- Ties together the tops of two upright guide shafts in a wheel suspension, and holds a hydraulic lock between them.
- Datum: midway between the shafts.
- Shafts: 16 mm, at x = ±105 mm, with an M8 thread in each top end.
- A spring seat 36 mm across presses up round each shaft with as much as 690 N.
- Lock: its flange, 64 × 36 mm, lies against the underside, with M6 threads at x = ±25 mm. Its round body, 35 mm across, stands up from the flange through the middle.
- When shut, the lock pushes up with at most 1.25 kN.
- 120 a year, for indoor use.

The spring seats press at the shafts and hardly bend the plate. What bends it is the lock's 1.25 kN, which enters through the lock's flange, taken at its two M6 screws, and leaves at the shafts. Each side carries 625 N over 80 mm, a moment of 50 N m in the middle.

The middle is also where a 36 mm hole must pass the lock's body. The plate is therefore widest there, 56 mm, which leaves 10 mm of metal on each side of the hole. At 10 mm thickness the section modulus is 333 mm³ and the stress 150 MPa, under the 235 MPa of S235.

Toward the shafts the moment falls, so the outline tapers to 36 mm, the width of a spring seat. The ends run 18 mm past the shafts, to cover the seats fully.

All of this is a flat outline with round holes, so laser cutting finishes it in one step. The zinc coat keeps off rust.

The model, in build123d:

```python
"""Guide bridge."""

from math import cos, radians, sin
from build123d import *

def polar(pcd, count, start=0):
    return [(pcd / 2 * cos(radians(start + 360 * k / count)), pcd / 2 * sin(radians(start + 360 * k / count))) for k in range(count)]


GUIDE_X = 105
EAR_W = 36
BRIDGE_T = 10
LOCK_D = 36
LOCK_SCREWS = polar(50, 2)


def outline(points, plane=Plane.XY):
    return plane * Face(Wire.make_polygon(points))


def oval(w, h, x=0, y=0):
    """A circle, or a slot with round ends."""
    with BuildSketch(mode=Mode.PRIVATE) as sketch:
        with Locations((x, y)):
            Circle(w / 2) if w == h else SlotOverall(max(w, h), min(w, h), rotation=90 * (h > w))
    return sketch.sketch.face()


CLEAR = {2: 2.4, 2.5: 2.9, 3: 3.4, 4: 4.5, 5: 5.5, 6: 6.6, 8: 9}


def pierced(face, holes):
    """A flat outline less its round holes, {diameter: places}."""
    return face.cut(*[oval(d, d, *p) for d, places in holes.items() for p in places]).face()


def plate(face, t):
    with BuildPart() as flat:
        extrude(face, t, dir=(0, 0, 1))
    return flat.part


def eased(points, r):
    face = outline(points)
    return face.fillet_2d(r, face.vertices())


def mirrored(half):
    return [*half, *[(x, -y) for x, y in half[::-1] if y]]


end, middle = (GUIDE_X + EAR_W / 2, EAR_W / 2), (LOCK_D, LOCK_D / 2 + BRIDGE_T)
blank = eased(mirrored([(-end[0], end[1]), (-middle[0], middle[1]), middle, end]), 8)

result = plate(pierced(blank, {CLEAR[8]: [(-GUIDE_X, 0), (GUIDE_X, 0)], LOCK_D: [(0, 0)], CLEAR[6]: LOCK_SCREWS}), BRIDGE_T)
```
